A bought shock sensor has to be mounted on a welding robot's tool flange, but their screw patterns don't match: the flange, 72 mm across, has a 25 mm centring bore 8 mm deep and, on a 40 mm circle, four M6 threads at 45° and a 6 mm dowel hole at the top, while the 68 mm sensor is held from its front by four long M4 screws on a 59 mm circle, the first 20° from the horizontal. Payload and shaking bring 180 N, acting 100 mm ahead of the flange and 100 mm beside its axis, and the two units must sit square to each other and come off for repair. The maker builds 300 robots a year.

What is missing is a disc with one pattern on each side. I turn it from 6061-T6 bar, 72 mm across like the flange, so both faces come out parallel.

A spigot 4 mm long enters the flange's bore with 0.04 mm play, and a reamed 6 mm hole takes the dowel that fixes the angle. The dowel is pressed in here, where an anvil can back the loose piece.

The disc is 14 mm thick. The M6 heads are sunk 9 mm, so they end 3 mm below the face and the sensor sits flat over them. Five millimetres remain under each head.

The four M4 holes are tapped through. At 20° they pass between the M6 sinks with more than 6 mm of metal. The load acts 141 mm from the flange's centre, and its 25 N m adds about 640 N to the worst M6 screw. A 16 mm bore lightens the middle.

The part in build123d (millimetres):

```python
"""Sensor adapter. X runs along the flange's axis toward the sensor, and Z is up. The flange's face is at x = 100, not at the origin."""

import math
from typing import NamedTuple
from build123d import *

X, Y, Z, O = Vector(1, 0, 0), Vector(0, 1, 0), Vector(0, 0, 1), Vector(0, 0, 0)
ADD = Mode.ADD
CUT = Mode.SUBTRACT
HAND_L = 100
STOCK = 3  # the cutter of a screw head's sink begins so far above the face
LEAD = 0.5  # chamfer at seats and spigots
PLAY = 0.04
PITCH = {3: 0.5, 4: 0.7, 5: 0.8, 6: 1, 8: 1.25, 10: 1.5, 14: 2, 16: 2, 32: 1.5}
TAP_DRILL = {3: 2.5, 4: 3.3, 5: 4.2, 6: 5, 8: 6.8, 10: 8.5, 14: 12, 16: 14, 32: 30.5}
CLEAR = {3: 3.4, 4: 4.5, 5: 5.5, 6: 6.6, 8: 9, 10: 11, 14: 15.5, 16: 18}
SINK = {3: 6, 4: 8, 5: 10, 6: 11, 8: 15, 10: 26, 14: 37}  # M10 and M14 with their washers


def square_to(way, at=O):
    """The plane through at that faces way."""
    across = Y if abs(way.X) > 0.9 else X
    return Plane(at, x_dir=across - way * across.dot(way), z_dir=way)


def along(way, at=O):
    """The plane in which a profile (radius, distance along way) is drawn."""
    across = square_to(way).x_dir
    return Plane(at, x_dir=across, z_dir=across.cross(way))


def outline(points, plane=Plane.XY):
    """A sketch through corners (u, v), or (u, v, radius) where they are rounded."""
    face = Face(Wire.make_polygon([p[:2] for p in points]))
    for radius in sorted({p[2] for p in points if len(p) > 2}):
        spots = [Vector(p[:2]) for p in points if p[2:] == (radius,)]
        face = face.fillet_2d(radius, [v for v in face.vertices() if any((Vector(v) - s).length < 1e-6 for s in spots)])
    return plane * (face if face.normal_at().Z > 0 else -face)


def spin(profile, way=Z, at=O, mode=ADD):
    """Revolves a profile (radius, distance along way) in the piece that is being built."""
    return revolve(outline(profile, along(way, at)), Axis(at, way), mode=mode)


def steps(*rings):
    """Profile corners for (diameter, from, to) rings, one after the other."""
    return [p for d, a, b in rings for p in ((d / 2, a), (d / 2, b))]


def broken(profile, *corners, size=LEAD):
    """The profile with a chamfer at the corners of these numbers."""
    out = []
    for k, p in enumerate(profile):
        near = [(Vector(profile[j % len(profile)][:2]) - Vector(p[:2])).normalized() * size for j in (k - 1, k + 1)]
        out += [(p[0] + n.X, p[1] + n.Y) for n in near] if k in corners else [p]
    return out


def circle(way, at, pcd, count, start=0):
    plane = square_to(way, at)
    return [plane.from_local_coords(Vector(pcd / 2, 0).rotate(Axis.Z, start + 360 * k / count)) for k in range(count)]


class Holes(NamedTuple):
    """Equal holes. way points out of the metal; thread is the tapped length; sink is the diameter and depth of a counterbore for the screw's head."""
    way: Vector
    at: list
    d: float
    depth: float
    blind: bool = False
    thread: float = 0
    sink: tuple = ()
    reamed: bool = False
    point: float = 140  # of the drill

    def profile(self):
        core = TAP_DRILL[self.d] if self.thread and self.blind else self.d
        rings = [(self.sink[0], STOCK, -self.sink[1])] if self.sink else []
        top = rings[0][2] if rings else 0.2
        rings += [(self.d, top, -self.thread), (core, -self.thread, -self.depth)] if core < self.d else [(self.d, top, -self.depth)]
        return [(0, rings[0][1]), *steps(*rings), (0, -self.depth - self.blind * core / 2 / math.tan(math.radians(self.point / 2)))]

    def cutters(self):
        one = Solid.revolve(outline(self.profile(), Plane.XZ), 360, Axis.Z)
        return [square_to(self.way, p) * one for p in self.at]

    def moved(self, by):
        return self._replace(at=[p + by for p in self.at])

    def heads(self):
        """Where the heads of their screws bear."""
        return [Location(square_to(self.way, p - self.way * (self.sink[1] if self.sink else 0))) for p in self.at]

    def threads(self):
        return [{"male": False, "d": self.d, "pitch": PITCH[self.d], "from": list(p), "to": list(p - self.way * self.thread)} for p in self.at]


def clear(way, at, size, depth, sink=0):
    return Holes(way, at, CLEAR[size], depth, sink=(SINK[size], sink) if sink else ())


def tapped(way, at, size, length, through=False):
    return Holes(way, at, size, length if through else length + 3 * PITCH[size], not through, length)


def under(holes, size, length, through=False, skip=0):
    """The tapped holes that take the screws of a set of clearance holes."""
    return tapped(holes.way, [p - holes.way * (holes.depth + skip) for p in holes.at], size, length, through)


def machine(*features):
    """Cuts flats, seats and holes from the piece that is being built."""
    for feature in features:
        add(feature.cutters(), mode=CUT)


FLANGE_D = 72
FLANGE_BORE = 25
FLANGE_PCD = 40
ADAPTER_X = 114
SENSOR_X = 166
ADAPTER_BOLTS = clear(X, circle(X, X * ADAPTER_X, FLANGE_PCD, 4, 45), 6, ADAPTER_X - HAND_L, 9)
ADAPTER_DOWEL = Holes(X, [Vector(ADAPTER_X, 0, FLANGE_PCD / 2)], 6, ADAPTER_X - HAND_L, reamed=True)
SENSOR_BOLTS = clear(X, circle(X, X * SENSOR_X, 59, 4, 20), 4, SENSOR_X - ADAPTER_X)
SENSOR_TAPS = under(SENSOR_BOLTS, 4, ADAPTER_X - HAND_L, True)
ADAPTER = broken(steps((FLANGE_BORE - PLAY, HAND_L - 4, HAND_L), (FLANGE_D, HAND_L, ADAPTER_X), (16, ADAPTER_X, HAND_L - 4)), 0, 2, 3, 4)

with BuildPart() as adapter:
    spin(ADAPTER, X)
    machine(ADAPTER_BOLTS, ADAPTER_DOWEL, SENSOR_TAPS)

result = adapter.part
```
